Between the ceramic tube and the steel cap at a vacuum switch's moving end sits a piece that seals the joint, centres the guide, and screens the joint line from the field. Heights run from the ceramic's end face, positive into the tube. The mouth is 64 mm across and 4 mm deep, with a 0.5 mm chamfer at its edge. The cap's 67 mm edge is brazed against the joint from outside, and its floor lies at −6.7 mm. A guide boss, 39.9 mm across, rises to −3.5 mm on the axis. A moving cup, 41.5 mm across, has its rim at +7.1 mm when closed and at −1.9 mm at full travel; its rim should be hidden from the field when open. A gas-absorbing strip on the cap's floor, 28 mm off the axis, needs shade from the arc and a path for gas. Brazing is near 820 °C; 20,000 a year.

The joint must yield as steel and ceramic shrink unequally after brazing, so this is oxygen-free copper, 0.8 mm thick, drawn and then drawn back in the middle.

The 68 mm flange lies between cap and ceramic. The 63.4 mm skirt has 0.6 mm of play in the mouth, which the copper takes up as it grows at brazing heat. The bend between skirt and flange is restruck to 0.4 mm inside radius, so that it clears the mouth's 0.5 mm chamfer and the flange seats. At the 1.2 mm of the other bends it would ride on the chamfer and hold the flange up to 1.2 − 0.5 = 0.7 mm off the ceramic, too far for a sure seal. A 45° cone rises to a rounded crest 7 mm inside the tube, which screens the joint line.

Inside the crest the sheet drops into a 47 mm well, which receives the moving cup with 2.75 mm all round. At full travel the rim stays 3 mm above the floor. The floor clears the cap by 1 mm, and its 40 mm hole centres the boss. The raised crest roofs over the strip, while four notches of 4 mm diameter at the hole let gas reach it.

The part in OpenSCAD (millimetres):

```openscad
// Moving end shield. z = 0 is the flange's outer face, 0.8 mm outside the ceramic's end face; +z points into the tube.

$fn = 144;
eps = 0.01;

DRAW_STEP = 9;  // degrees per facet of a bend
REGISTER_D = 64;
REGISTER_PLAY = 0.6;  // the copper takes it up as it grows to brazing heat
MOVING_CAP_H = 7.5;
MOVING_CAP_T = 0.8;
COPPER_T = 0.8;
END_SHIELD_D = 55;  // the crest lies END_REACH inside the ceramic's end
END_REACH = 7;
END_SHIELD_R = 2 * COPPER_T;  // of the middle line of the bends, restruck
FLANGE_BEND_R = COPPER_T;  // likewise, between skirt and flange: 0.4 inside, to clear the mouth's 0.5 chamfer
MOVING_FLANGE_D = 68;
END_WELL_D = 47;
END_WELL_GAP = 1;  // the floor stays clear of the cap's
VENTS = 4;
VENT_D = 4;
BOSS_HOLE = 40;

function heading(a, b) = atan2(b[1] - a[1], b[0] - a[0]);
function left(h) = [-sin(h), cos(h)];

// Points of one bend at corner p, from heading h0 to h1, offset to the left by d.
function bend(p, h0, h1, r, d) =
    let (
        turn = h1 - h0,
        s = sign(turn),
        start = p - r * tan(abs(turn) / 2) * [cos(h0), sin(h0)],
        centre = start + s * r * left(h0),
        n = max(1, round(abs(turn) / DRAW_STEP))
    )
    [for (k = [0:n]) centre + (d - s * r) * left(h0 + turn * k / n)];

// A line of corners with bends of the listed radii, offset to the left by d.
function sheet_side(line, radii, d) =
    let (
        last = len(line) - 1,
        h = [for (i = [0:last - 1]) heading(line[i], line[i + 1])]
    )
    concat(
        [line[0] + d * left(h[0])],
        [for (i = [1:last - 1]) each bend(line[i], h[i - 1], h[i], radii[i - 1], d)],
        [line[last] + d * left(h[last - 1])]
    );

// Round sheet of one thickness about a middle line of (r, z) corners.
module drawn_shell(middle, thickness, radii) {
    upper = sheet_side(middle, radii, thickness / 2);
    lower = sheet_side(middle, radii, -thickness / 2);
    rotate_extrude()
        polygon(concat(upper, [for (i = [len(lower) - 1:-1:0]) lower[i]]));
}

// Middle line of an end shield that stands on its flange; its floor is sunk to the given height.
function hat_line(flange_d, hole, floor_z) =
    let (
        wall = (REGISTER_D - REGISTER_PLAY - COPPER_T) / 2,
        crest = END_REACH + COPPER_T / 2,
        cone = END_SHIELD_D / 2,
        well = (END_WELL_D + COPPER_T) / 2
    )
    [
        [hole / 2, floor_z],
        [well, floor_z],
        [well, crest],
        [cone, crest],
        [wall, crest - wall + cone],
        [wall, COPPER_T / 2],
        [flange_d / 2, COPPER_T / 2]
    ];

MOVING_FLOOR_Z = MOVING_CAP_T + END_WELL_GAP + 1.5 * COPPER_T - MOVING_CAP_H;
MOVING_END_SHIELD_LINE = hat_line(MOVING_FLANGE_D, BOSS_HOLE, MOVING_FLOOR_Z);
BEND_RADII = [END_SHIELD_R, END_SHIELD_R, END_SHIELD_R, END_SHIELD_R, FLANGE_BEND_R];  // from the well's floor out to the flange

difference() {
    drawn_shell(MOVING_END_SHIELD_LINE, COPPER_T, BEND_RADII);
    for (i = [0:VENTS - 1])
        rotate([0, 0, i * 360 / VENTS])
            translate([BOSS_HOLE / 2, 0, MOVING_FLOOR_Z])
                cylinder(d = VENT_D, h = COPPER_T + 2 * eps, center = true);
}
```
